- Slide that carries a microscope's condenser up and down a bar. Datum: optical axis, and the seat of the condenser ring on top of this part.
- Bar: 60 degree dovetail, 12 mm across its front face, 3.5 mm deep; front face 43 mm behind the axis. The dovetail ends 7 mm below a lug, whose root rounding reaches 6.1 mm from the middle.
- Rack on the bar: 4.5 mm wide, 3 mm proud; M2 screw heads 1.3 mm more. The upper screw is driven with this part in place, 13 mm below the seat.
- Stops: lug underside and a rack shoulder, 59.5 mm apart. Travel at least 25 mm. At the top the seat stands 7.5 mm above the lug's underside.
- Pinion: 6.8 mm across the teeth, in 7 mm bushes, axis 37.4 mm behind the optical axis and 22.5 mm below the seat. Its clips stand 17.6 mm apart, with a 0.6 mm wave washer.
- Condenser ring: 17 mm wide tongue, two M3 screws.
- Filter tray below the condenser: reaches 26 mm from the axis towards this part. Its carrier swings in until it meets the front of this part, 28 mm behind the axis and 15.5 to 21.5 mm below the seat.
- Load about 3 N on the axis. 300 yearly.

Condenser and tray hang about 45 mm in front of the dovetail, so the jaws need height. They are 26.5 mm tall, which leaves 59.5 - 26.5 = 33 mm of travel. At the top 19.5 mm still grips, and 3 N x 45 / 19.5 puts only about 7 N on the jaw ends.

The part is milled from brass. The dovetail is open below, so the cutter runs in freely, and has 0.04 mm play a side. Between the jaws' tops a 12.4 mm wide relief clears the rounding under the lug; the outer corners alone meet it as the upper stop.

A 7.2 mm channel passes over rack and screw heads. One 7 mm bore right through takes both bushes and lets the 6.8 mm pinion in from the side. Only 2 mm of metal lies behind it, so the bushes are bonded instead of pressed. The 17 mm width sets the wave washer's gap.

A 4.5 mm hole in front admits the screwdriver to the upper rack screw. On top, a 2 mm lip squares the condenser ring before its screws are tightened.

The part in OpenSCAD (millimetres):

```openscad
// Substage rider. The z axis is the optical axis, and y runs to the back.
// The seat of the condenser ring lies at z = -18.5 (RIDER_TOP), not at the origin.

$fn = 96;
eps = 0.01;

PLAY = 0.04;
FLANK = tan(30);  // 60 degree dovetails
PITCH = 0.5;  // M3
LUG_Y = 68;
BAR_W = 12;
BAR_Y = 43;
BAR_VEE = 3.5;
MODULE = 0.4;
TEETH = 15;
BUSH_D = 7;
PINION_R = MODULE * TEETH / 2;
SUB_RACK_T = 3;
SUB_RACK_SCREWS = [-77.5, -31.5];
SUB_PINION = [0, BAR_Y - SUB_RACK_T + MODULE - PINION_R, -41];
RIDER_W = 17;
RIDER_Y = 28;
RIDER_Z = -52.5;
RIDER_STEP = -26;
RIDER_TOP = -18.5;
CHANNEL_Y = 38.4;
CHANNEL_W = 7.2;
RING_SCREWS = [for (x = [-4.3, 4.3]) [x, 33.5]];

module block(xs, ys, zs) {
    translate([xs[0], ys[0], zs[0]])
        cube([xs[1] - xs[0], ys[1] - ys[0], zs[1] - zs[0]]);
}

function span(width, middle = 0) = [middle - width / 2, middle + width / 2];

// A blind thread going down from the origin, with its core hole three pitches deeper.
module tapped(d, depth, pitch) {
    translate([0, 0, -depth])
        cylinder(d = d, h = depth + eps);
    translate([0, 0, -depth - 3 * pitch])
        cylinder(d = d - pitch, h = depth + 3 * pitch + eps);
}

// A section that is width across at y = root and widens for depth.
module dovetail(width, root, depth, play = 0) {
    near = width / 2 + play;
    far = near + abs(depth) * FLANK;
    polygon([[near, root], [far, root + depth], [-far, root + depth], [-near, root]]);
}

// An upright slot in (x, z) with rounded lower corners.
module slot(width, bottom, top, radius) {
    hull() {
        for (x = [-1, 1])
            translate([x * (width / 2 - radius), bottom + radius])
                circle(radius);
        translate([-width / 2, top - 1])
            square([width, 1]);
    }
}

module jaws() {
    difference() {
        block(span(RIDER_W), [CHANNEL_Y, BAR_Y + BAR_VEE - PLAY], [RIDER_Z, RIDER_STEP]);
        translate([0, 0, RIDER_Z - eps])
            linear_extrude(RIDER_TOP - RIDER_Z + eps)
                dovetail(BAR_W - 2 * BAR_VEE * FLANK, BAR_Y + BAR_VEE, -BAR_VEE - PLAY - eps, PLAY);
        // the jaws' outer corners are the upper stop
        translate([0, LUG_Y, 0])
            rotate([90, 0, 0])
                linear_extrude(LUG_Y - BAR_Y + PLAY + eps)
                    slot(12.4, RIDER_STEP - 3, RIDER_TOP, 2.1);
    }
}

module rider() {
    difference() {
        union() {
            block(span(RIDER_W), [RIDER_Y, BAR_Y - PLAY], [RIDER_Z, RIDER_TOP]);
            jaws();
        }
        block(span(CHANNEL_W), [CHANNEL_Y, BAR_Y], [RIDER_Z - eps, 0]);
        translate(SUB_PINION)
            rotate([0, 90, 0])
                cylinder(d = BUSH_D, h = RIDER_W + 2 * eps, center = true);
        // way in for the upper rack screw
        translate([0, BAR_Y, SUB_RACK_SCREWS[1]])
            rotate([90, 0, 0])
                cylinder(d = 4.5, h = BAR_Y - RIDER_Y + eps);
        for (p = RING_SCREWS)
            translate([p[0], p[1], RIDER_TOP])
                tapped(3, 6, PITCH);
    }
    // squares the condenser ring
    for (xs = [[-RIDER_W / 2, -CHANNEL_W / 2], [CHANNEL_W / 2, RIDER_W / 2]])
        block(xs, [CHANNEL_Y, BAR_Y - PLAY], [RIDER_TOP - eps, RIDER_TOP + 2]);
}

rider();
```
